A toy's four AA cells lie behind this door in its underside. Children must not open it without a screwdriver, and its screw must stay with it.

Origin: middle of the opening's front edge, on the toy's underside; y runs back, z into the toy.

- Opening: 64.4 x 80.4 mm, 1.8 mm deep.
- Two windows in the frame at x ±12, each 8.6 mm wide, from z 1.8 to 4.4, reaching 2.8 mm ahead of the front edge.
- Screw boss at y 74.2, with a round recess 8.8 mm across from z 1.8 to 4.2.
- Screw: 2.6 mm thread, neck 1.9 mm thick and 7 mm long, head 4.9 mm across and 2.2 mm high. The head must not stand proud.
- The cells' undersides lie at z 2.25, with their length across the toy. They weigh 92 g together and must not rattle or push the door out in a fall.

The front windows suggest hooking that edge in and swinging the rear shut on one screw. The door is a moulded ABS plate, 64 x 80 x 1.8 mm, with 0.2 mm of play all round.

Two tabs, 8 mm wide, reach 2.2 mm forward through the windows, inside the toy's floor, and hold the front edge against the cells' weight.

At the screw the plate rises into a cup that fills the boss's recess. Its hollow is 2.4 mm deep, so the 2.2 mm head sits below the surface. The hole is 2.2 mm: the thread has to be driven through it once, then the 1.9 mm neck turns freely and the 2.6 mm thread cannot fall back out.

Two low ribs run front to back at x ±15. They rise 0.45 mm, just to the cells' undersides, so every cell lies on two lines.

The part in CadQuery (millimetres):

```python
"""Door. Here the toy's underside lies at z 4 and the opening's front edge at y -30.2, not at 0 as in the brief."""

import math
import cadquery as cq

DRAFT = 1
FINE_DRAFT = 0.6
HEAD_ROOM_D = 5.4
WALL = 1.8
FLOOR_Z = 4
CELL_D = 14.3
CELL_Z = 13.4
BAY_Y = 30.2
BAY_MIDDLE = 7
DOOR_X = 32
DOOR_FRONT = -30
DOOR_BACK = 50
DOOR_SCREW, DOOR_CUP_D, DOOR_CUP_H, DOOR_TABS, DOOR_TAB_W = (0, 44), 8.4, 2.4, (-12, 12), 8
DOOR_HOLE_D = 2.2


def tan(degrees):
    return math.tan(math.radians(degrees))


def peg(at, root, high, tip_d, draft=FINE_DRAFT):
    """A round boss or core pin along z, narrowing from its root to its tip."""
    cone = cq.Solid.makeCone(tip_d / 2 + high * tan(draft), tip_d / 2, high, cq.Vector(*at, root), cq.Vector(0, 0, 1))
    return cq.Workplane(obj=cone)


top = FLOOR_Z + WALL
underside = cq.Plane(origin=(0, (DOOR_FRONT + DOOR_BACK) / 2, top), xDir=(1, 0, 0), normal=(0, 0, -1))
door = (
    cq.Workplane(underside)
    .rect(2 * DOOR_X, DOOR_BACK - DOOR_FRONT)
    .extrude(WALL, taper=DRAFT)
    .union(peg(DOOR_SCREW, top, DOOR_CUP_H, DOOR_CUP_D - 0.1, DRAFT))
    .cut(peg(DOOR_SCREW, FLOOR_Z, DOOR_CUP_H, HEAD_ROOM_D, DRAFT))
)

# smaller than the screw's thread, so the screw stays with the door
door = door.cut(
    cq.Workplane("XY", origin=(*DOOR_SCREW, FLOOR_Z)).circle(DOOR_HOLE_D / 2).extrude(WALL + DOOR_CUP_H)
)

for x in DOOR_TABS:
    door = door.union(
        cq.Workplane("XY", origin=(x, DOOR_FRONT, top))
        .box(DOOR_TAB_W, 1.6, WALL, centered=(True, False, False))
    ).union(
        cq.Workplane("XY", origin=(x, DOOR_FRONT - 2.2, top + 0.25))
        .box(DOOR_TAB_W, 2.2, WALL - 0.25, centered=(True, False, False))
    )

# carry the cells
for x in (-15, 15):
    door = door.union(
        cq.Workplane("XY", origin=(x, BAY_MIDDLE, top))
        .rect(1.2, 2 * (BAY_Y - 1))
        .extrude(CELL_Z - CELL_D / 2 - top, taper=FINE_DRAFT)
    )

result = door
```
